A lid stay folds at a knee, and this is its lower link. One end turns on a fixed 8 mm post that offers 23.5 mm between shoulder and clip; the other holds a 6 mm knee pin 213 mm away. A second 6 mm pin, 42 mm from the post, takes the hook of a 14 mm wide spring that must pull in the arm's middle plane. The upper link is a channel that straddles this one with 23.6 mm inside; the inner face of its web passes 12.8 mm behind the knee pin and runs 20 mm past it, and must land on this arm about 8 degrees past straight. Thrust reaches 345 N, in damp air. Quantity: 3,000 a year.

The arm needs two bearings side by side, room for a spring and a back that acts as a stop. A channel gives all three. I laser-cut it from 1.2 mm DC01 and bend it to 23 mm outside width.

The back lies 10 mm behind the pins. There the upper link's tail meets it 7.7 degrees past straight, which puts the knee 10 mm past centre.

The sides rise 7 mm beyond the pins, so the section is 17 mm deep. The thrust runs within 5 mm of this section's centroid and stresses it to about 15 MPa, so thin sheet is enough.

The holes are 8.3 mm for the post and 6.3 mm for both pins. That 0.3 mm of play is why I plate the arm with 8 microns of zinc: an 80 micron powder coat would take half of it. The sides' end corners are rounded to 5 mm.

The part in OpenSCAD (millimetres):

```openscad
// Lower arm.

$fn = 96;

THIN = 1.2;
PIN_HOLE = 6.3;
POST_HOLE = 8.3;
LOWER_L = 213;
LOWER_W = 23;
LOWER_BACK = 10;  // from the pins to the outside of the web
ARM_END = 7;
ARM_HEEL = 9;
ARM_CHEEK = 7;
HOOK_ARM = 42;

eps = 0.01;

// Rectangle that stands on y = 0, with its lower corners rounded.
module trough(width, depth, r) {
    hull() {
        for (side = [-1, 1])
            translate([side * (width / 2 - r), r]) circle(r);
        translate([-width / 2, depth - 1]) square([width, 1]);
    }
}

// U section that stands on its web, by its outside sizes.
module channel(width, depth, t = THIN) {
    difference() {
        trough(width, depth, 2 * t);
        translate([0, t]) trough(width - 2 * t, depth, t);
    }
}

// Side view of an arm, with the upper corners of its cheeks rounded.
module cheek(length, back, tail, r = 5) {
    hull() {
        for (y = [-length - ARM_END + r, tail - r])
            translate([y, ARM_CHEEK - r]) circle(r);
        translate([-length - ARM_END, -back - eps])
            square([tail + length + ARM_END, 1]);
    }
}

// Hole across the arm, at y.
module cross_hole(d, y = 0) {
    translate([0, y, 0]) rotate([0, 90, 0])
        cylinder(d = d, h = LOWER_W + 2, center = true);
}

// Channel from a pin at the origin to one at -y; it runs on behind the first by its tail.
module stay_arm(length, width, back, tail) {
    difference() {
        intersection() {
            translate([0, tail + eps, -back]) rotate([90, 0, 0])
                linear_extrude(tail + length + ARM_END + 2 * eps)
                    channel(width, back + ARM_CHEEK + eps);
            rotate([90, 0, 90])
                linear_extrude(width + 2, center = true)
                    cheek(length, back, tail);
        }
        for (y = [0, -length]) cross_hole(PIN_HOLE, y);
    }
}

difference() {
    stay_arm(LOWER_L, LOWER_W, LOWER_BACK, ARM_HEEL);
    cross_hole(POST_HOLE);
    cross_hole(PIN_HOLE, -HOOK_ARM);
}
```
